Design the side piece that locks an 80 mm fan module into its bay and lets two fingers pull it out. There is one on each flank. The origin is the fan's centre: x outward, y along the fan's axis, z up.

The fan's flanges are 80 mm square and 4 mm thick, at its ends, y ±15 to ±19. Between them its housing is round, 79.6 mm across. Guards at both ends have slots from x 39.95 to 41.65 and z −15.2 to 15.2. The slots start at y ±20.5 and are 2 mm deep.

The bay wall's face is near x 44.4 at the catch. A window there, at least 9.6 mm wide about y 0, has its top edge at z 25.8. The neighbouring module's catch enters from the other side, so stay short of x 45.5. The cover is at z 41.6.

Shock lifts the module with 30 N, shared by two pieces. Release needs 30 N at most. 240,000 a year.

Lock, spring and finger hold can be one moulding in PC-ABS V0. A 1.4 mm plate fits between the guards, and its tabs enter their slots, so it needs no fasteners.

Two slits free an arm 22 mm wide, rooted at z 0 and rising to z 40. Its barb is 4 mm wide and reaches x 45.2, so it holds under the window's edge by about 0.8 mm. The underside is a ramp, so the module snaps in when lowered. In a shock each barb carries 15 N. This force acts outside the arm's plane and leans the barb further into the window.

The top of the arm is dished inward to form a scoop about 19 mm wide for a fingertip. It uses the corner left free by the round housing, between the flanges. Pinching both scoops towards the fan frees the barbs; by beam calculation each arm needs 1 to 2 N.

CAD program (OpenSCAD, mm):

```openscad
/*
Fan grip. A plate between the two guards, whose sprung arm carries a barb and a finger scoop.
*/

$fn = 96;

DRAFT = 0.6;
FAN = 80;
FAN_T = 38;
FAN_PITCH = 91;
GUARD_PLATE = 2;
DAMPER = 1.5;
GUARD_Y = FAN_T / 2 + DAMPER;
GRIP_X = 41.5;
GRIP_T = 1.4;
GRIP_TAB = 15;
BARB_Z = 25;
SCOOP_R = 11;
SCOOP_Z = [27, 40];
EPS = 0.01;

// Block of the given size at z = 0 that narrows upwards; its sides run on down to z = -root
module drafted(size, h, root) {
    base = [for (s = size) s + 2 * root * tan(DRAFT)];
    top = [for (s = size) s - 2 * h * tan(DRAFT)];
    translate([0, 0, -root])
        linear_extrude(h + root, scale = [top[0] / base[0], top[1] / base[1]])
            square(base, center = true);
}

module scoop(r, z, root) {
    intersection() {
        translate([GRIP_X, 0, (z[0] + z[1]) / 2])
            rotate([0, -90, 0])
                drafted([z[1] - z[0], 2 * r + 2], SCOOP_R, root);
        translate([GRIP_X + 2, 0, 0])
            cylinder(r = r, h = FAN);
    }
}

module grip_hollow() {
    scoop(SCOOP_R - GRIP_T, [SCOOP_Z[0] + GRIP_T, SCOOP_Z[1] + 5], EPS);
}

// Half of the plate's outline, from the bottom up to the tip of the arm
half = [
    [GUARD_Y - 0.2, -GRIP_TAB - 5],
    [GUARD_Y - 0.2, -GRIP_TAB],
    [GUARD_Y + GUARD_PLATE, -GRIP_TAB],
    [GUARD_Y + GUARD_PLATE, GRIP_TAB],
    [GUARD_Y - 0.2, GRIP_TAB],
    [GUARD_Y - 0.2, GRIP_TAB + 2],
    [SCOOP_R + 2, GRIP_TAB + 2],
    [SCOOP_R + 2, 0],
    [SCOOP_R, 0],
    [SCOOP_R, SCOOP_Z[1]],
];

module plate() {
    translate([GRIP_X - GRIP_T, 0, 0])
        rotate([90, 0, 90])
            linear_extrude(GRIP_T)
                polygon(concat(
                    half,
                    [for (i = [len(half) - 1 : -1 : 0]) [-half[i][0], half[i][1]]]
                ));
}

module barb() {
    difference() {
        translate([GRIP_X, 0, BARB_Z - 5.5])
            rotate([0, 90, 0])
                drafted([11, 4], FAN_PITCH / 2 - 0.3 - GRIP_X, EPS);
        barb_slope();
    }
}

module barb_slope() {
    low = BARB_Z - 11 - EPS * (11 - 0.8) / (FAN_PITCH / 2 - GRIP_X);
    rotate([90, 0, 0])
        linear_extrude(6, center = true)
            polygon([
                [GRIP_X - EPS, low],
                [FAN_PITCH / 2, low],
                [FAN_PITCH / 2, BARB_Z - 0.8],
            ]);
}

union() {
    difference() {
        union() {
            plate();
            scoop(SCOOP_R, SCOOP_Z, -EPS);
        }
        grip_hollow();
    }
    barb();
}
```
